- Closes the bottom of a benchtop instrument's lower bay and steadies a vacuum pipe there.
- Datum: x from the cabinet's rear face, y from its middle, z from the top of the bottom frame rails, on which the part lies.
- Posts 40 square stand at x 22 and 357, y ±168.5.
- The cross rails have 8 mm slots along x 22 and 357.
- Cover panels have their inner faces at x 2 and 377, y ±188.5.
- The left panel (y −188.5) carries two M4 studs that point inward at x 75 and 305, z 15. Each has a 5.5 collar at its root.
- The pipe's saddle has two M5 threads in its foot at x 70, y −22 and −8. A tug on the pipe's hose can press it down on the part with 100 N.
- Room air must enter from below through at least 50 cm².
- Dry laboratory; 30 a year.

The part closes a bay, ties in one side panel and carries 100 N close to a cross rail, so 2 mm aluminium 5052 is enough. It is cut by laser and folded once.

The corners are notched 1 clear of the posts, so the sheet drops in from above. Four 4.5 holes at y ±100 take M4 screws into the slots of the cross rails.

The left edge turns up 25. Its outer face lies on the panel, and two 6.5 holes pass over the studs' 5.5 collars. The panel's foot is then held from inside, with no screw showing.

Two 5.5 holes let screws come up from below into the saddle.

Sixteen slots of 5 x 80 give about 63 cm² for air. They are cut in the same pass as the outline.

CAD program (CadQuery, mm):

```python
"""Floor. Its flange takes the weld studs of the left panel"""

import itertools
import math
import cadquery as cq

DEPTH = 381
WIDTH = 381
T = 2  # this sheet and the cover panels, and the inside radius of the bend
BEND = 2 * T
SIDE = WIDTH / 2 - T
BIG = 40
POST_X = (T + BIG / 2, DEPTH - 2 * T - BIG / 2)
POST_Y = SIDE - BIG / 2
LOW_Z = 88
FLOOR_Z = LOW_Z + BIG / 2
FLOOR_PLAY = 1
FLOOR_FLANGE = 21
FLOOR_SLOT = (5, 80, 2)
WELD_STUD_HOLE = 6.5
CLEAR = {3: 3.4, 4: 4.5, 5: 5.5, 6: 6.6}
AXIS_X = 190
SADDLE_X = 70
SADDLE_W = 30


def both(size, about=0):
    return about - size, about + size


def grid(*axes):
    """Every combination of the coordinates; each is a number or several."""
    return list(itertools.product(*[a if isinstance(a, (tuple, list)) else (a,) for a in axes]))


def row(count, pitch, about=0):
    return [about + (k - (count - 1) / 2) * pitch for k in range(count)]


FLOOR_HOLES, FLOOR_VENTS = grid(POST_X, both(100)), grid(row(8, 15, 240), both(60))
FLOOR_STUDS = grid(both(115, AXIS_X), FLOOR_Z + 15)
SADDLE_FEET = grid(0, both(7, -SADDLE_W / 2))

notch = BIG / 2 + FLOOR_PLAY
x0, x1, y = POST_X[0] + notch, POST_X[1] - notch, POST_Y - notch
back, front = 2 * T, DEPTH - 3 * T

sheet = (
    cq.Workplane("XY")
    .polyline([(back, -y), (x0, -y), (x0, BEND - SIDE), (x1, BEND - SIDE), (x1, -y), (front, -y), (front, y), (x1, y),
               (x1, SIDE - FLOOR_PLAY), (x0, SIDE - FLOOR_PLAY), (x0, y), (back, y)])
    .close()
    .extrude(T)
    .pushPoints(FLOOR_HOLES)
    .circle(CLEAR[4] / 2)
    .cutBlind(T)
    .pushPoints([(SADDLE_X, v) for _, v in SADDLE_FEET])
    .circle(CLEAR[5] / 2)
    .cutBlind(T)
)

# the bend and its flange, in section
bend_y, top = BEND - SIDE, BEND + FLOOR_FLANGE
c = math.sqrt(0.5)
flange = (
    cq.Workplane("YZ", origin=(x0, 0, 0))
    .moveTo(bend_y, 0)
    .threePointArc((bend_y - BEND * c, BEND - BEND * c), (-SIDE, BEND))
    .lineTo(-SIDE, top)
    .lineTo(T - SIDE, top)
    .lineTo(T - SIDE, BEND)
    .threePointArc((bend_y - T * c, BEND - T * c), (bend_y, T))
    .close()
    .extrude(x1 - x0)
)

stud_holes = (
    cq.Workplane("XZ", origin=(0, T - SIDE, 0))
    .pushPoints([(x, z - FLOOR_Z) for x, z in FLOOR_STUDS])
    .circle(WELD_STUD_HOLE / 2)
    .extrude(T)
)

slot_w, slot_h, slot_corner = FLOOR_SLOT
vents = (
    cq.Workplane("XY")
    .pushPoints(FLOOR_VENTS)
    .box(slot_w, slot_h, T, centered=(True, True, False))
    .edges("|Z")
    .fillet(slot_corner)
)

result = sheet.union(flange).cut(stud_holes).cut(vents)
```
